- Joins a robot forearm's beam to its roll joint: grips the beam, carries two bearings and meets a servo horn. 50 a year.
- Datum: the beam's end face, x = 0, on the roll axis; x toward the servo.
- Beam: 40 × 20 mm, running toward -x, with a 6 mm T-slot for M5 nuts along each narrow side.
- Two ball bearings 30 × 42 × 7, side by side from x = 9.2 to 23.2. Only their inner rings (to 34 across) may be touched. Their holder starts at x = 6.2; a snap ring, 38.6 inside, lies at x 7.7 to 9.2.
- Horn: face at x = 23.4, 26 across, eight M2.5 threads on a 22 circle, screws at most 2.5 deep. A 10 mm boss stands 2 proud.
- Loads: 3.2 Nm bending at the bearings, 10.6 Nm torque at stall.

Journal and horn face must run true to each other, so both are turned in one chucking, from 6061 bar. The journal is 30.01 mm for a light press in the bearings. A 33 mm collar touches the inner ring only, and a 36 mm nose behind it passes inside the holder.

The rear is milled to a sleeve 49 × 26 with a pocket for the beam, 0.1 mm clear a side. A window and a slit on top and underneath free the two cheeks, so four M5 screws draw them onto the beam instead of straining a closed box.

The horn screws go in through the pocket before the beam does. That rules out the two threads at top and bottom, 11 mm from the axis, as the pocket's half height is 10.1. Six remain, with 10.6 / (6 × 0.011) = 160 N each at stall. Their seats leave 3.8 mm of metal, so an M2.5 × 6 enters the horn 2.2 mm. Beside them 1.5 mm stays under the journal's surface.

The part in build123d (millimetres):

```python
"""Roll socket. A sleeve on the forearm beam, slit so that its screws draw both cheeks in, in one with the roll bearings' journal, which seats on the horn.

Here x = 0 is the sleeve's mouth; the beam's end face, the brief's datum, lies at x = 25.76."""

import math
from collections import namedtuple
from build123d import *

X = Vector(1, 0, 0)
Y = Vector(0, 1, 0)
SIDES = (1, -1)
CUT = Mode.SUBTRACT
STANDING = (Align.CENTER, Align.CENTER, Align.MIN)
FOREARM = 300
THICK_SHEET = 4.76
LEAD_IN = 0.5
CLEAR = {2: 2.3, 2.5: 2.8, 3: 3.4, 3.5: 3.9, 4: 4.5, 5: 5.5}
Servo = namedtuple("Servo", "width nose tail depth seams horn_d horn_h hub_d circle horn_screw holes_x holes_z socket")
LARGE = Servo(33.5, 13.75, 44.75, 44, (-9, -35), 26, 2.6, 10, 22, 2.5, (-6, -38), (-14, -30), (-19, -39.5))
BEAM_W = 40
BEAM_H = 20
FORE_BEAM = 144
SLEEVE_W, SLEEVE_H = 49, 26
FORK_REACH = 36
FORK_BACK = FORK_REACH + THICK_SHEET
BEAM_START = FORK_BACK  # the beam's rear end, from the elbow's axis
ROLL_SOCKET_X, ROLL_SLEEVE, ROLL_NOSE_D, ROLL_NOSE, ROLL_SOCKET_SCREWS = 159, 31, 36, 33.5, (7.5, 20.5)
ROLL_BEVEL = ((44, ROLL_SLEEVE), (56, ROLL_SLEEVE - 3))  # diameter and place of both its edges
ROLL_FLATS = ROLL_SLEEVE + 0.5  # the sleeve's milled faces run out into the nose
POCKET_PLAY, POCKET_CORNER, RELIEF_D, RELIEF_INSET = 0.1, 5, 6, 2.3
ROLL_WINDOW_X, ROLL_WINDOW, ROLL_SLIT, ROLL_CORE_D = 14.5, (17, 32), 2.38, 14
ROLL_SCREW_GRIP, ROLL_SEAT_D, ROLL_ANGLES = 3.8, 4.9, (0, 45, 135, 180, 225, 315)  # M2.5x6 enters the horn 2.2
ROLL_FACE = -(LARGE.tail + 0.5 + LARGE.depth)  # the roll servo's front face, from the wrist pitch axis
BEARING_ID = 30
BEARING_X = -106
JOURNAL_D = BEARING_ID + 0.01
ROLL_COLLAR_D = 33
ROLL_FLOOR, ROLL_COLLAR, ROLL_END = (x - ROLL_SOCKET_X for x in (BEAM_START + FORE_BEAM, FOREARM + BEARING_X, FOREARM + ROLL_FACE - LARGE.horn_h))


def seat(at, up, along=None):
    """A place with its z toward up and its x toward along."""
    return Plane(at, x_dir=along, z_dir=up).location


def circle(d, angles):
    return [(d / 2 * math.cos(math.radians(a)), d / 2 * math.sin(math.radians(a))) for a in angles]


def both(half):
    return (-half, half)


def block(xs, ys, zs, mode=Mode.ADD):
    with Locations((sum(xs) / 2, sum(ys) / 2, sum(zs) / 2)):
        Box(abs(xs[1] - xs[0]), abs(ys[1] - ys[0]), abs(zs[1] - zs[0]), mode=mode)


def boss(at, way, d, length, mode=Mode.ADD):
    with Locations(seat(at, way)):
        Cylinder(d / 2, length, align=STANDING, mode=mode)


def bore(at, way, d, depth):
    boss(at, way, d, depth, CUT)


def outline(points, radius=0):
    """A polygon in XY, with rounded corners if a radius is given."""
    area = sum(a[0] * b[1] - b[0] * a[1] for a, b in zip(points, [*points[1:], points[0]]))
    with BuildSketch() as sketch:
        Polygon(*(points if area > 0 else points[::-1]), align=None)
        if radius:
            fillet(sketch.vertices(), radius)
    return sketch.sketch


def about_x(half):
    return [*half, *[(x, -y) for x, y in reversed(half)]]


HUB_BORE = LARGE.hub_d + 0.1
POCKET_HALF = (BEAM_W / 2 + POCKET_PLAY, BEAM_H / 2 + POCKET_PLAY)
RELIEFS = [(a * (POCKET_HALF[0] - RELIEF_INSET), b * (POCKET_HALF[1] - RELIEF_INSET)) for a in SIDES for b in SIDES]
ROLL_SCREWS = circle(LARGE.circle, ROLL_ANGLES)
ROLL_STEPS = [(JOURNAL_D, ROLL_COLLAR), (ROLL_COLLAR_D, ROLL_COLLAR), (ROLL_COLLAR_D, ROLL_NOSE), (ROLL_NOSE_D, ROLL_NOSE), (ROLL_NOSE_D, ROLL_SLEEVE), *ROLL_BEVEL]


def sleeve_outline():
    return outline(about_x([(s * SLEEVE_W / 2, SLEEVE_H / 2) for s in SIDES]), 2)


def pocket_outline(more=0):
    return outline(about_x([(s * (POCKET_HALF[0] + more), POCKET_HALF[1] + more) for s in SIDES]), POCKET_CORNER + more)


def roll_window():
    return outline(about_x([(ROLL_WINDOW_X + s * ROLL_WINDOW[0] / 2, ROLL_WINDOW[1] / 2) for s in SIDES]), POCKET_CORNER)


profile = [(0, ROLL_END), (JOURNAL_D - 2 * LEAD_IN, ROLL_END), (JOURNAL_D, ROLL_END - LEAD_IN), *ROLL_STEPS, (ROLL_BEVEL[-1][0], 0), (0, 0)]
with BuildPart() as socket:
    revolve(outline([(x, d / 2) for d, x in profile]), Axis.X)
    extrude(Plane.YZ * (outline(about_x([(s * SLEEVE_W, SLEEVE_W) for s in SIDES])) - sleeve_outline()), ROLL_FLATS, mode=CUT)
    bore((0, 0, 0), X, HUB_BORE, ROLL_END)
    chamfer(socket.faces().sort_by(Axis.X)[-1].inner_wires()[0].edges(), LEAD_IN)
    bore((0, 0, 0), X, ROLL_CORE_D, ROLL_END - ROLL_SCREW_GRIP)
    for y, z in ROLL_SCREWS:
        bore((0, y, z), X, CLEAR[2.5], ROLL_END)
        bore((0, y, z), X, ROLL_SEAT_D, ROLL_END - ROLL_SCREW_GRIP)
    for y, z in RELIEFS:
        bore((0, y, z), X, RELIEF_D, ROLL_FLOOR)
    extrude(Plane.YZ * pocket_outline(), ROLL_FLOOR, mode=CUT)
    extrude(Plane.YZ * pocket_outline(LEAD_IN), LEAD_IN, taper=45, mode=CUT)
    extrude(roll_window(), SLEEVE_H, both=True, mode=CUT)
    block((0, ROLL_WINDOW_X), both(ROLL_SLIT / 2), both(SLEEVE_H), CUT)
    for x in ROLL_SOCKET_SCREWS:
        bore((x, -SLEEVE_W / 2, 0), Y, CLEAR[5], SLEEVE_W)

result = socket.part
```
